This piece spans the two side walls of a palm-sized racing drone and carries two circuit boards. X runs forward and Y left from mid-craft; Z = 0 is its underside.

- Walls: inner faces at Y ±10, 1.21 mm thick.
- At X 39.7 and −24.7 they have openings 4.7 wide, sills at Z −0.3, each with a tongue 1.2 wide rising to Z 0.6.
- At X 24.5 and −6 the openings are 1.5 wide, sills at Z 0. Press the walls down here, with about 1 N.
- All openings reach Z 1.8; the upper corners of the 4.7 ones have a 0.4 radius. The piece is lifted 0.7 over the tongues at assembly.
- M1.2 screws at X 39.7 and −24.7, Y ±7.8, draw it down 0.15 onto stops.
- Boards: 14 × 18 at X 20.6; 22 × 19 at X −5.3, with parts underneath. Each sits on two tape strips, 16 × 1.4.
- Leads pass up at X −20 and X 6 to 13.

A hard landing adds 1.4 N. Dry halls; 2,000 a year.

The piece has to be a frame for boards and a spring at once, and most of its middle must stay open for leads and hanging parts. That makes it a ladder, routed from 1 mm phenolic sheet, which insulates under the boards. At 1 mm it still lifts 0.7 within the 1.8 mm openings.

It is 19.6 wide, 0.2 clear of each wall. The rails are 1.5 wide, just enough for the tape. One rung is 5 wide, for the front board's two strips; the other is 2.2.

The end bars are 3.8 wide and run out as ears to Y ±12.8, past the walls. Each ear has a mortise of 2.6 × 1.4 whose outer edge lines up with the wall's outer face, so the tongue can't lean out.

Tabs 1 mm wide rest on the small sills. When the screws draw the end bars down 0.15, the rails bend and the tabs press the walls down. The ears stay 0.15 above their own sills. Inside corners at ears and tabs have a 0.65 radius for the cutter. At the ears, these rounds set the width of the end bars. With bars 4.4 wide, they would reach 2.38 from the ear's middle at Y ±10, and the 4.7 opening has only 2.35, so they would bite 0.03 into its edge. With the piece lifted 0.7, its top is at Z 1.7, where the opening's rounded corners leave only 2.21, and the bite would be 0.17. With bars 3.8 wide, the rounds reach 2.08, which leaves 0.27 clear, and 0.13 when lifted; 0.6 of laminate remains on each side of a mortise.

CAD program (CadQuery, mm):

```python
"""Plate. Ladder plate that carries the lower boards; its ears and tabs pass through the walls."""

import cadquery as cq

ROTOR_X = 32.2
SWEEP = 7.5
ARM_X = (ROTOR_X + SWEEP, -ROTOR_X + SWEEP)
KEY_W = 1.4
SCREW_Y = 7.8
SCREW_HOLE = 1.3
SPARE_Y = 3.4
SPARE_HOLE = 2.2
WALL_T, WALL_GAP = 1.21, 20
TENON_W = 1.2
PLATE_T = 1
PLATE_W, PLATE_RAIL = 19.6, 1.5
END_BAR_W, EAR_Y = 3.8, 12.8  # the rounds at the ears' roots clear the walls' openings, even when lifted
RUNGS = ((19.2, 5), (-4.6, 2.2))  # X, width
RUNG_HOLES, RUNG_HOLE = (4.1, 6.8), 1.8
TAB_X, TAB_W, TAB_Y = (24.5, -6), 1, 11.1
ROUTED_R = 0.65  # inside corners left by the 3/64 inch cutter
SIDES = (1, -1)


def plate_holes():
    return {SCREW_HOLE: [(x, side * SCREW_Y) for x in ARM_X for side in SIDES],
            SPARE_HOLE: [(x, side * SPARE_Y) for x in ARM_X for side in SIDES],
            RUNG_HOLE: [(RUNGS[0][0], side * y) for y in RUNG_HOLES for side in SIDES]}


bars = sorted([(x, END_BAR_W) for x in ARM_X] + list(RUNGS))
plate = (
    cq.Workplane("XY")
    .moveTo(SWEEP, 0)
    .rect(2 * ROTOR_X, PLATE_W)
    .extrude(PLATE_T)
    .pushPoints([(x, 0) for x in ARM_X])
    .slot2D(2 * EAR_Y, END_BAR_W, 90)
    .extrude(PLATE_T)
    .pushPoints([(x, 0) for x in TAB_X])
    .rect(TAB_W, 2 * TAB_Y)
    .extrude(PLATE_T)
    .edges("|Z")
    .filter(lambda e: abs(abs(e.Center().y) - PLATE_W / 2) < 0.01)
    .fillet(ROUTED_R)
)
for (x0, w0), (x1, w1) in zip(bars, bars[1:]):
    rear, front = x0 + w0 / 2, x1 - w1 / 2
    window = (
        cq.Workplane("XY")
        .box(front - rear, PLATE_W - 2 * PLATE_RAIL, PLATE_T, centered=(True, True, False))
        .edges("|Z")
        .fillet(1.2)
        .translate(((rear + front) / 2, 0, 0))
    )
    plate = plate.cut(window)
plate = (
    plate.pushPoints([(x, side * (WALL_GAP / 2 + WALL_T - KEY_W / 2)) for x in ARM_X for side in SIDES])
    .slot2D(TENON_W + KEY_W, KEY_W)
    .cutBlind(PLATE_T)  # mortises
)
for d, places in plate_holes().items():
    plate = plate.pushPoints(places).circle(d / 2).cutBlind(PLATE_T)

result = plate
```
